People will carry our vacuum pump by this part, with one hand. It must bear 185 N upward, four times the pump's weight, applied 47 mm behind the frame.

It may be fixed only to the frame's upright back face. Take that face and the frame's top edge as zero. The face is 63 mm wide there, with two M4 threads 7.5 mm below the edge and 25 mm to either side of the middle. Behind it lies the motor, whose top is 16.5 mm below the edge and which ends 104 mm back. It gets warm, so fingers should not touch it. In front, a hose fitting stands on the frame with its axis 14.5 mm from the face; keep away from it.

You may go 37 mm above the edge and 130 mm back. Labs are between 7 and 40 °C. Plan for 4,000 a year.

With fixing allowed at one end only, this is a hook: a saddle on the frame, one leg, and a grip reaching back over the motor. I mould it in PA6-GF30, which is stiff, strong and does not feel hot.

At the leg's foot the load has a lever of 38 mm: 185 x 38 = 7,000 N mm. The section there is 8 x 16 mm with a core hole, so it sees 50 to 60 MPa. A hand at the far end brings about 100, near the material's limit, so this needs a test.

Under the grip 32 mm stays free above the motor, and 78 mm in length for four fingers. The end turns down so that the hand cannot slip off.

The saddle's screws share 185 x 47 / 7.5 = 1,160 N and clamp on 4 mm floors. Pockets leave a 3 mm web in the grip, which avoids sink marks.

The part in CadQuery (millimetres):

```python
"""Handle."""

import cadquery as cq

DRAFT = 1


def pair(x, y):
    return [(-x, y), (x, y)]


BLOCK_W = 63
BLOCK_TOP = 60
HANDLE_BOLTS = pair(25, 52.5)
GRIP_W, SADDLE_L, SADDLE_H, SADDLE_FLOOR = 16, 12.5, 15, 4
GRIP = [(2.6, -5, 0), (12.7, 35, 4), (105.6, 24, 5), (104.3, -7.5, 3.6), (96.3, -7.5, 3.6), (96.8, 16.5, 1.5), (86, 18.7, 8), (76, 15.3, 3.5),
        (67, 21.8, 7), (56.3, 17, 3.5), (46.5, 24, 7), (36.5, 18.8, 3.5), (30, 24.6, 5), (17.8, 24.5, 9), (11, -5, 0)]
GRIP_SLOPE, GRIP_POCKETS, GRIP_PITCH, GRIP_FIRST = -6.5, 8, 9.9, (25, 29)
LEG_POCKETS = [((10.5, 10), 77), ((13.7, 23), 75)]  # on the neutral axis of the leg that carries the pump
GRIP_CORES = [(8.6, 3, 3.4), (17.6, 30, 4.2), (101.3, 17.3, 4.2)]  # pockets in the far side of the corners


def rounded(corners):
    """An outline through (x, y, radius) corners."""
    points = [corner[:2] for corner in corners]
    outline = cq.Sketch().polygon(points + points[:1])
    for x, y, radius in corners:
        if radius:
            outline = outline.vertices(cq.selectors.NearestToPointSelector((x, y, 0))).fillet(radius).reset()
    return outline


HANDLE_HOLES = [(x, y - BLOCK_TOP) for x, y in HANDLE_BOLTS]

saddle = (
    cq.Workplane("XZ")
    .center(-1, 0.3)
    .rect(SADDLE_L + 1, -(SADDLE_H + 0.6), centered=False)
    .extrude(BLOCK_W / 2, taper=0.6)
    .faces(">Z").edges("<Y").fillet(2.5)
    .cut(cq.Workplane("XY").box(2, 2 * BLOCK_W, 4 * SADDLE_H).translate((-1, 0, 0)))
)

handle = (
    cq.Workplane("XZ")
    .placeSketch(rounded(GRIP))
    .extrude(GRIP_W / 2, taper=DRAFT)
    .faces("<Y").edges().fillet(2.2)
)

pocket_depth = GRIP_W / 2 - 1.5
handle = handle.cut(
    cq.Workplane("XZ", origin=(0, -GRIP_W / 2, 0))
    .transformed(offset=(GRIP_FIRST[0], GRIP_FIRST[1], 0), rotate=(0, 0, GRIP_SLOPE))
    .pushPoints([(k * GRIP_PITCH, 0) for k in range(GRIP_POCKETS)])
    .slot2D(7.8, 4.5)
    .extrude(-pocket_depth, taper=1.5)
)
slots = [((100.4, 4.5), 88, 16, 3.6)] + [(place, angle, 10.5, 3.4) for place, angle in LEG_POCKETS]
for place, angle, length, width in slots:
    handle = handle.cut(
        cq.Workplane("XZ", origin=(0, -GRIP_W / 2, 0))
        .center(*place)
        .slot2D(length, width, angle)
        .extrude(-pocket_depth, taper=1.5)
    )

handle = handle.union(saddle).mirror("XZ", union=True)

for x, z, d in GRIP_CORES:
    handle = handle.cut(
        cq.Workplane("XZ", origin=(x, GRIP_W / 2, z)).circle(d / 2).extrude(GRIP_W - 3, taper=DRAFT)
    )

windows = cq.Sketch().rarray(12.5, 1, 3, 1).rect(10, 10).reset().vertices().fillet(1).reset()
handle = handle.cut(
    cq.Workplane("YZ", origin=(0, 0, -SADDLE_H / 2))
    .placeSketch(windows)
    .extrude(SADDLE_L - 3, taper=DRAFT)
)

for d, depth, taper in [(10, SADDLE_L - SADDLE_FLOOR, DRAFT), (4.8, SADDLE_L, 0.7)]:
    handle = handle.cut(
        cq.Workplane("YZ", origin=(SADDLE_L, 0, 0))
        .pushPoints(HANDLE_HOLES)
        .circle(d / 2)
        .extrude(-depth, taper=taper)
    )

result = handle
```
